We need the landing leg for one side of a 90 kg spraying drone: a single member from the front socket down to two feet and up to the rear socket. The same part must serve both sides, standing in a plane that leans 7.7°.

Measure in that plane, forward and up from the ground, in mm. The sockets point straight down, with bores of 28.1 mm, 44 mm deep; their floors are at (313.8, 462.1) and (−281.9, 568.5). An M5 bolt crosses each, fore and aft, 26 mm below its floor. Clamps for cross ties grip straight lengths of 74 mm centred on (342, 260) and (−350, 260), leaning 11° and 15°, feet outward. The feet touch the ground at 280 and −310, and put 3 mm of plastic under the member. Between them, stubble needs 70 mm.

A hard landing puts 900 N on one foot. Fertiliser and wet soil are normal. Yearly need: 60,000.

One continuous tube needs no joints near the ground, where soil and fertiliser would get in. I take 28 mm aluminium 6061 with a 1.5 mm wall, bent in the softer T4 temper, then aged to T6 and powder-coated. A coat of 0.06 to 0.08 mm adds 0.12 to 0.16 mm to the diameter, and the sockets leave only 0.1 mm. So the last 44 mm at each end is masked, and goes into its socket bare, set in jointing compound against the fertiliser.

All eight bends lie in one plane and share a 56 mm radius, twice the tube's diameter. So one former makes them all, and the flat hoop fits left or right.

The knees swing outward past the feet to bring the legs through the two clamps. The front knee is the worst place, 86 mm off the line of the load: 900 N × 86 mm / 785 mm³ = 99 MPa. That is under half of what the aged alloy bears.

Between the feet the tube rises to about 100 mm at its axis, which leaves some 85 mm beneath it. Each end is cross-drilled 5.2 mm for its M5 bolt.

The part in CadQuery (millimetres):

```python
"""Landing hoop."""

from math import cos, radians, tan

import cadquery as cq

FRAME_SLOPE, FRAME_Y, FRAME_Z = 10, 32, 553.5
FRAME = cq.Location((0, FRAME_Y, FRAME_Z), (1, 0, 0), -FRAME_SLOPE)
CROSS_Y = {1: 295, -1: -310}  # keys: 1 front, -1 rear
CROSS_BOTTOM = -36
CROSS_SLOPE = 13.5
ARM_Y = 289
PIN_PITCH = FRAME_SLOPE - CROSS_SLOPE
LEG_D, LEG_WALL, LEG_R, LEG_LEAN = 28, 1.5, 56, 7.7
LEG_SOCKET = 8
LEG_PIN = 34
PIN_D = 5.2
HOOP = [(368, 128), (298, -18.9), (152, 112), (-190, 100), (-326, -12.6), (-392, 104)]  # corners in the hoop's plane: forward (x), height above the ground (y)


def spot(place, *point):
    return (place * cq.Location(point)).toTuple()[0]


SKEW = tan(radians(CROSS_SLOPE))
ARM = FRAME * cq.Location((0, ARM_Y, 0), (1, 0, 0), PIN_PITCH)
CROSS = {1: spot(ARM, 0, CROSS_Y[1] - ARM_Y, 0), -1: spot(FRAME, 0, CROSS_Y[-1], 0)}


def leg_top(end):
    """The top of a leg in the leaning plane of the hoop."""
    _, y, z = CROSS[end]
    return y + SKEW * CROSS_BOTTOM, (z + CROSS_BOTTOM) / cos(radians(LEG_LEAN))


def hoop_corners():
    (front_x, front_y), (rear_x, rear_y) = leg_top(1), leg_top(-1)
    return [
        cq.Vector(x, y, 0)
        for x, y in (
            (front_x, front_y - LEG_SOCKET),
            (front_x, front_y - 64),
            *HOOP,
            (rear_x, rear_y - 64),
            (rear_x, rear_y - LEG_SOCKET),
        )
    ]


corners = hoop_corners()
path = cq.Wire.makePolygon(corners).fillet(LEG_R)

result = (
    cq.Workplane(cq.Plane(origin=corners[0].toTuple(), xDir=(1, 0, 0), normal=(0, 1, 0)))
    .circle(LEG_D / 2)
    .circle(LEG_D / 2 - LEG_WALL)
    .sweep(cq.Workplane(obj=path), transition="transformed")
)

for top in (corners[0], corners[-1]):
    pin = (
        cq.Workplane("YZ", origin=(top.x, top.y - (LEG_PIN - LEG_SOCKET), 0))
        .circle(PIN_D / 2)
        .extrude(LEG_D, both=True)
    )
    result = result.cut(pin)
```
